At both ends of a servo motor's stator, wire turns round the teeth. Design the piece that guides it there and keeps it off the steel; one design should serve both ends.

The stack has a 70 mm bore and fifteen teeth, 8 mm wide, every 24 degrees. Slots run from 36.3 to 50.4 mm from the axis, with mouths 2.6 mm wide. A folded film, 0.25 mm thick, lines each slot and reaches 1.5 mm past the stack. The housing round the winding has a 108 mm bore at its narrower end. Two pins in its wall, which key the stack, reach in to 53.5 mm from the axis, and the piece at the leading end must pass them as the wound stack slides in.

Each tooth gets 20 turns of 1.28 mm wire in up to three layers, laid tight. At the rear a flat ring with the connections rests on your part, clear of the wire.

The winding runs from a 600 V link and reaches about 120 °C; epoxy is poured round it later. Two go in each motor, 10,000 a year.

Tight wire presses hard on a hot plastic edge, so I mould the part in PPS with 40% glass, which stays stiff at 120 °C.

A 1.5 mm plate repeats the stack's teeth and slots, so the film runs through it. It is 106.6 mm across, at least 0.7 mm clear of the housing all round. The pins set that size: the plate's edge, 53.3 mm from the axis, passes their tips with 0.2 mm to spare. On each tooth stands a round-topped saddle, 5.8 mm high over the stack, that turns the wire in a smooth half circle instead of over a sharp corner.

Two flanges, 1.2 mm thick and 14.2 mm apart, keep the layers from sliding off. Three layers reach 9.6 mm above the stack; the flanges stand 10.2 mm high, so the connection ring rests on them and not on wire.

The mould parts at the flat underside. The flanges taper by 1 degree, and each saddle is cored from below to avoid a thick lump that would sink.

CAD program (FreeCAD, mm):

```python
"""End insulator. A plate like the lamination, with a cored saddle and two flanges on each tooth."""

import math
import FreeCAD as App
import Part
from FreeCAD import Vector

TEETH, BORE_R, TOOTH_W, SLOT_GAP, TIP_U, SLOT_U, SLOT_R = 15, 35, 8, 2.6, 36.3, 50.4, 0.5  # u runs out along a tooth
TOOTH_ANGLE = 360 / TEETH
LINER_T = 0.25
CAP_T, CAP_H, CAP_WALL, CAP_R = 1.5, 10.2, 1.2, 53.3
WIRE = 1.28
WIRE_PITCH = 1.3
COIL_V = TOOTH_W / 2 + LINER_T + WIRE_PITCH / 2


def spun(point, angle):
    x, y, _ = App.Rotation(Vector(0, 0, 1), angle).multVec(Vector(*point, 0))
    return x, y


def polar(solid, start=0):
    """Copies of a solid about the z axis, one for each tooth."""
    return [solid.rotated(Vector(0, 0, 0), Vector(0, 0, 1), start + i * TOOTH_ANGLE) for i in range(TEETH)]


def shape(points):
    """A face through corners (x, y), or (x, y, radius) where the corner is rounded."""
    places = [Vector(p[0], p[1], 0) for p in points]
    corners = []  # one point where sharp, or the three points of an arc
    for i, p in enumerate(points):
        corner = places[i]
        if len(p) == 2:
            corners.append([corner])
            continue
        radius = p[2]
        back = (places[i - 1] - corner).normalize()
        ahead = (places[(i + 1) % len(places)] - corner).normalize()
        half_angle = back.getAngle(ahead) / 2
        trim = radius / math.tan(half_angle)
        middle = corner + (back + ahead).normalize() * (radius / math.sin(half_angle) - radius)
        corners.append([corner + back * trim, middle, corner + ahead * trim])
    edges = []
    for i, corner in enumerate(corners):
        edges.append(Part.LineSegment(corners[i - 1][-1], corner[0]).toShape())
        if len(corner) == 3:
            edges.append(Part.Arc(*corner).toShape())
    return Part.Face(Part.Wire(edges))


def slot_corners(inner_r=BORE_R - 1):
    """A five-sided slot about the x axis, open between the tooth tips."""
    lip, root = (spun((u, -TOOTH_W / 2), TOOTH_ANGLE / 2) for u in (TIP_U, SLOT_U))
    mouth = (lip[0] + (lip[1] - SLOT_GAP / 2) * math.tan(math.radians(TOOTH_ANGLE / 2)), SLOT_GAP / 2)
    half = [(inner_r, SLOT_GAP / 2), mouth, (*lip, SLOT_R), (*root, SLOT_R)]
    return [*[(p[0], -p[1], *p[2:]) for p in half], (SLOT_U / math.cos(math.radians(TOOTH_ANGLE / 2)), 0, SLOT_R), *half[::-1]]


def toothed_ring(outer_r, bore_r, height):
    ring = Part.makeCylinder(outer_r, height)
    bore = Part.makeCylinder(bore_r, height)
    bore.rotate(Vector(0, 0, 0), Vector(0, 0, 1), TOOTH_ANGLE / 2)  # its seam falls in a slot
    slot = shape(slot_corners()).extrude(Vector(0, 0, height))
    return ring.cut(bore).cut(polar(slot, TOOTH_ANGLE / 2))


CAP_FLANGES = [(TIP_U - CAP_WALL / 2, 11), (SLOT_U + CAP_WALL / 2 + 0.1, 16)]  # place along the tooth, width


def arch(u, radius, centre_z, foot_z):
    """A round-topped outline across a tooth."""
    left, right = Vector(u, -radius, centre_z), Vector(u, radius, centre_z)
    top = Part.Arc(left, Vector(u, 0, centre_z + radius), right).toShape()
    sides = Part.makePolygon([right, Vector(u, radius, foot_z), Vector(u, -radius, foot_z), left])
    return Part.Face(Part.Wire([top, *sides.Edges]))


def tapered_block(u, z, height, foot, top):
    """A block on the tooth axis, from its foot (length, width) up to its top (length, width)."""
    block = Part.makeWedge(
        -foot[0] / 2, 0, -foot[1] / 2, -top[1] / 2, -top[0] / 2,
        foot[0] / 2, height, foot[1] / 2, top[1] / 2, top[0] / 2,
    )
    block.rotate(Vector(0, 0, 0), Vector(1, 0, 0), 90)
    block.translate(Vector(u, 0, z))
    return block


crown = CAP_T + COIL_V - WIRE / 2 - TOOTH_W / 2
bobbin = arch(TIP_U - 0.5, TOOTH_W / 2, crown, 1).extrude(Vector(SLOT_U - TIP_U + 1, 0, 0))
# The flanges have their full size at z = 1, inside the plate, and 1 degree of draft
foot_inset, top_inset = (2 * (z - 1) * math.tan(math.radians(1)) for z in (CAP_T, CAP_H))
flanges = [
    tapered_block(
        u, CAP_T, CAP_H - CAP_T,
        (CAP_WALL - foot_inset, width - foot_inset),
        (CAP_WALL - top_inset, width - top_inset),
    )
    for u, width in CAP_FLANGES
]
bobbin = bobbin.fuse(flanges).removeSplitter()

core = tapered_block(
    (TIP_U + SLOT_U) / 2, 0, 3.6,
    (SLOT_U - TIP_U - 1.6, TOOTH_W - 3.2),
    (SLOT_U - TIP_U - 1.8, TOOTH_W - 4.8),
)

insulator = toothed_ring(CAP_R, BORE_R, CAP_T)
insulator = insulator.fuse(polar(bobbin)).removeSplitter()
insulator = insulator.cut(polar(core))

result = insulator
Part.show(result)
```
